Our screw feeder needs its outer shell: top and both sides, taken off in one piece for service.

From the middle of the front's lower edge, x right, y back, z up: the front and back panels are 251 mm wide and 205 mm high, and the housing is 370 mm deep. Their side flanges have M3 threads at y 13 and 357, z 30, 110 and 192. The floor's flanges have more at z 13, y 110 and 260. The operator pours screws in through a lid centred 140 mm behind the front; it needs a clear opening of 100 x 196 mm. A chute hangs beneath the top, and the lid's frame and a stop bar lie on it. They share M3 screws at x ±60, y 32, 248 and 265. An earth lead ends inside the left wall at y 140, z 120. A 0.5 kg pendant lies on top. 300 a year.

Top and sides in one piece mean a U of sheet. I cut it by laser from 1.5 mm DC01 steel, fold it twice and powder coat it. It measures 255 mm across, 208 high and 370 deep, and goes over the 251 mm panels.

A shell 254 mm across doesn't slip on: inside it is 254 − 2 × 1.5 = 251 mm, just the panels' width, and powder adds about 0.08 mm to each face of shell and panels. At 255 mm it is 252 mm inside, which leaves (252 − 251 − 4 × 0.08) / 2, about 0.3 mm a side after coating; the screws draw that in.

Sixteen M3 screws, eight a side, go into threads that the panels and floor already have. With them out, the shell lifts, together with lid and chute, but the earth lead still holds it. That lead needs enough slack for a hand to reach its nut under the raised shell. Pull the mains plug first, and put the lead back before the feeder is plugged in again.

The opening has 5 mm corners and leaves a strip 42 mm wide at the front. If the pendant's 5 N rest in the middle of that strip alone, the stress is 5 × 252 / 4 divided by 42 × 1.5² / 6, about 20 MPa, so the top needs no extra ribs. Six plain holes let the lid frame's and bar's screws through to the chute below, which clamps all of them together.

The earth lead gets an M4 stud in the left wall. The coat is masked there, since powder would insulate it.

The model, in FreeCAD:

```python
"""Feeder cover."""

import FreeCAD as App
import Part
from FreeCAD import Vector

CLEARANCE = {3: 3.4, 4: 4.5, 5: 5.5, 6: 6.6, 8: 9}
STUD_D = 4
SHEET_T = 1.5
FEEDER_W = 255  # 252 inside: room for the 251 mm panels, the coats and some play
FEEDER_D = 370
FEEDER_H = 208
FLANGE_HOLE = 13
COVER_ROWS = (30, 110, 192)
SKIRT_SCREWS = (110, 260)
LID_Y = 140
LID_FRAME = (136, 236)
LID_OPENING = (100, 196)
LID_SCREWS = (120, 216)
LID_BAR = (154, 14)
LID_BAR_Y = LID_Y + (LID_FRAME[1] + LID_BAR[1]) / 2
COVER_EARTH = (140, 120)


def point(axis, along, spot=(0, 0)):
    u, v = spot
    return Vector(*{"x": (along, u, v), "y": (u, along, v), "z": (u, v, along)}[axis])


def grid(du, dv, nu=2, nv=2, at=(0, 0)):
    return [(at[0] + du * (i - (nu - 1) / 2), at[1] + dv * (j - (nv - 1) / 2)) for i in range(nu) for j in range(nv)]


def drill(shape, axis, a, b, d, spots=((0, 0),)):
    return shape.cut([Part.makeCylinder(d / 2, abs(b - a), point(axis, a, s), point(axis, b - a)) for s in spots])


def bent_block(w, h, radius):
    """A block as deep as the feeder, with its two long top edges rounded."""
    block = Part.makeBox(w, FEEDER_D, h, Vector(-w / 2, 0, 0))
    edges = [e for e in block.Edges if abs(e.CenterOfMass.z - h) < 1e-6 and abs(e.Length - FEEDER_D) < 1e-6]
    return block.makeFillet(radius, edges)


def pair(pitch, at=(0, 0)):
    return grid(pitch, 0, 2, 1, at)


COVER_SCREWS = [*[(y, z) for y in (FLANGE_HOLE, FEEDER_D - FLANGE_HOLE) for z in COVER_ROWS], *[(y, FLANGE_HOLE) for y in SKIRT_SCREWS]]
LID_FRAME_SCREWS, LID_BAR_SCREWS = grid(*LID_SCREWS, at=(0, LID_Y)), pair(LID_SCREWS[0], (0, LID_BAR_Y))
CHUTE_NUTS = LID_FRAME_SCREWS + LID_BAR_SCREWS

half = FEEDER_W / 2

# a sheet bent with an inside radius of one thickness
cover = bent_block(FEEDER_W, FEEDER_H, 2 * SHEET_T).cut(
    bent_block(FEEDER_W - 2 * SHEET_T, FEEDER_H - SHEET_T, SHEET_T)
)
cover = drill(cover, "x", -half, half, CLEARANCE[3], COVER_SCREWS)

opening = Part.makeBox(*LID_OPENING, SHEET_T, Vector(-LID_OPENING[0] / 2, LID_Y - LID_OPENING[1] / 2, FEEDER_H - SHEET_T))
opening = opening.makeFillet(5, [e for e in opening.Edges if abs(e.Length - SHEET_T) < 1e-6])
cover = cover.cut(opening)

cover = drill(cover, "z", FEEDER_H, FEEDER_H - SHEET_T, CLEARANCE[3], CHUTE_NUTS)
cover = drill(cover, "x", 0, -half, STUD_D, [COVER_EARTH])

result = cover
Part.show(result)
```
